We need the side wall of a round basket for a steam autoclave; two baskets stand on each other in a 340 mm bore, with 418 mm of height for both, and each holds items 170 mm tall and 15 kg in all. A 1 mm floor disc of 318 mm diameter closes the bottom, a 6 mm wire hoop of the same outside diameter stiffens the top edge from inside, and just under it sit two 6 mm wire handles, whose legs run down the wall's inner face about 24° to either side of one diameter. The lower wall carries the loaded upper basket, 171 N, steam at up to 134 °C must reach the load from the side, and 3,000 walls are needed a year.

Two baskets share 418 mm, so each wall is 205 mm high and 8 mm is left over. Hoop and handles take the top 12 mm and the floor 1 mm, which leaves 192 mm for items of 170.

The wall is a strip of 1 mm 304 sheet, turret punched flat, then rolled to 320 mm outside and closed with one butt weld. That leaves 10 mm round the basket for steam and for lowering it in.

Ninety upright slots, 45 by 5 mm, stand in three rows of thirty. Between them run solid webs about 28 mm wide from bottom to top. The seam lies in one of these, and the handles' legs fall in the middle of others, so no weld meets a slot.

The webs also carry the upper basket. Across a row of slots 852 mm² of steel remains, and 171 / 852 = 0.2 MPa, so this load doesn't ask for thicker sheet.

The model, in build123d:

```python
"""Basket wall."""

from math import cos, radians, sin
from build123d import *

SHEET = 1
BASKET_D = 320
BASKET_H = 205
SLOT = (45, 5)
SLOT_ROWS = (50, 100, 150)
SLOTS = 30
CUT = Mode.SUBTRACT


def turned(points):
    with BuildPart() as part:
        with BuildSketch(Plane.XZ):
            Polygon(*points, align=None)
        revolve(axis=Axis.Z)
    return part.part


def ring(outside, bore, high):
    return turned([(bore / 2, 0), (outside / 2, 0), (outside / 2, high), (bore / 2, high)])


def polar(r, angle):
    return r * cos(radians(angle)), r * sin(radians(angle))


def radial(angle, r, z):
    """A place whose z points outward from the basket's axis, with y upward."""
    return Plane((*polar(r, angle), z), x_dir=(*polar(1, angle + 90), 0), z_dir=(*polar(1, angle), 0)).location


BASKET_IN = BASKET_D - 2 * SHEET

with BuildPart() as slot:
    with BuildSketch():
        SlotOverall(*SLOT, rotation=90)
    extrude(amount=2 * SHEET, both=True)
with BuildPart() as part:
    add(ring(BASKET_D, BASKET_IN, BASKET_H))
    with Locations(*[radial((k + 0.5) * 360 / SLOTS, BASKET_D / 2, z) for k in range(SLOTS) for z in SLOT_ROWS]):
        add(slot.part, mode=CUT)

result = part.part
```
